Where the cables of a robot arm come up through its turning joint, the bundle has to be tied down, so that the twisting below does not travel on upward.
- The cables leave a 31 mm hole in a flat floor. Take its axis as datum.
- Two M3 threads in the floor lie 12 mm apart, on a line 25 mm from the axis.
- Screw washers ring the hole and come in to a 31 mm radius. Stay inside them and outside the hole.
- The bundle is about 14.5 mm thick and is tied about 10 mm above the floor.
- A cover closes the space 48 mm above the floor.
- The joint turns ±170° all day, and no edge may chafe the wires.
- One per arm, 2,000 arms a year.

A cable tie needs something upright to grip, close to the hole. I make a small angle from 1.5 mm DC01 sheet: laser-cut, bent once, then tumbled and powder coated, so that no sharp edge meets the wires.

The foot is 20 mm wide with two 3.4 mm holes. Its rounded outer corners end 30.6 mm from the axis, just inside the washers. The finger's face stands 17.5 mm from the axis, 2 mm back from the edge of the hole, so the bundle rises almost straight along it.

The finger is 8 mm wide and 27 mm high, well under the cover. Its last 3 mm widen to 10 mm, so a tie cannot slip off the top. The bend's inside radius equals the sheet's thickness.

CAD program (OpenSCAD, mm):

```openscad
// Short cable bracket. The origin lies on the floor, midway between the two screws; the axis of the cable hole stands at y = 25.

$fn = 96;

CLEARANCE = 3.4;  // M3
BRACKET_T = 1.5;
BRACKET_FOOT = 20;
BRACKET_PITCH = 12;
BRACKET_FINGER = 8;
BRACKET_HEEL = 7.5;
SHORT_BRACKET = 27;

height = SHORT_BRACKET;
bend = BRACKET_HEEL - 2 * BRACKET_T;
inside = BRACKET_T;
eps = 0.01;

// A foot with two holes, and a finger whose wider head keeps a cable tie on.
module bracket_blank(length) {
    heel = BRACKET_HEEL - 2 * BRACKET_T - 0.5;
    foot = BRACKET_FOOT / 2;
    finger = BRACKET_FINGER / 2;

    difference() {
        union() {
            // foot
            hull()
                for (side = [-1, 1]) {
                    translate([side * (foot - 2), -4.5 + 2]) circle(r = 2);
                    translate([side * (foot - 1), heel - 1]) circle(r = 1);
                }
            // finger
            translate([-finger, 0]) square([2 * finger, length - 1]);
            // head
            hull() {
                translate([-finger - 1, length - 3]) square([2 * finger + 2, 1]);
                for (side = [-1, 1])
                    translate([side * finger, length - 1]) circle(r = 1);
            }
        }
        for (side = [-1, 1])
            translate([side * BRACKET_PITCH / 2, 0]) circle(d = CLEARANCE);
    }
}

module foot() {
    intersection() {
        bracket_blank(height);
        translate([-BRACKET_FOOT / 2, -BRACKET_FOOT])
            square([BRACKET_FOOT, BRACKET_FOOT + bend]);
    }
}

module finger() {
    length = height + bend - 2 * BRACKET_T;
    intersection() {
        bracket_blank(length);
        translate([-BRACKET_FOOT / 2, bend]) square([BRACKET_FOOT, length]);
    }
}

// Side view of the quarter bend, with short ends that run into the foot and the finger.
module bend_profile() {
    outside = inside + BRACKET_T;
    intersection() {
        difference() {
            circle(r = outside);
            circle(r = inside);
        }
        translate([0, -outside]) square(outside);
    }
    translate([-eps, -outside]) square([eps, BRACKET_T]);
    translate([inside, 0]) square([BRACKET_T, eps]);
}

union() {
    linear_extrude(BRACKET_T) foot();

    translate([-BRACKET_FINGER / 2, bend, BRACKET_T + inside])
        rotate([90, 0, 90])
            linear_extrude(BRACKET_FINGER) bend_profile();

    translate([0, BRACKET_HEEL, 2 * BRACKET_T - bend])
        rotate([90, 0, 0])
            linear_extrude(BRACKET_T) finger();
}
```
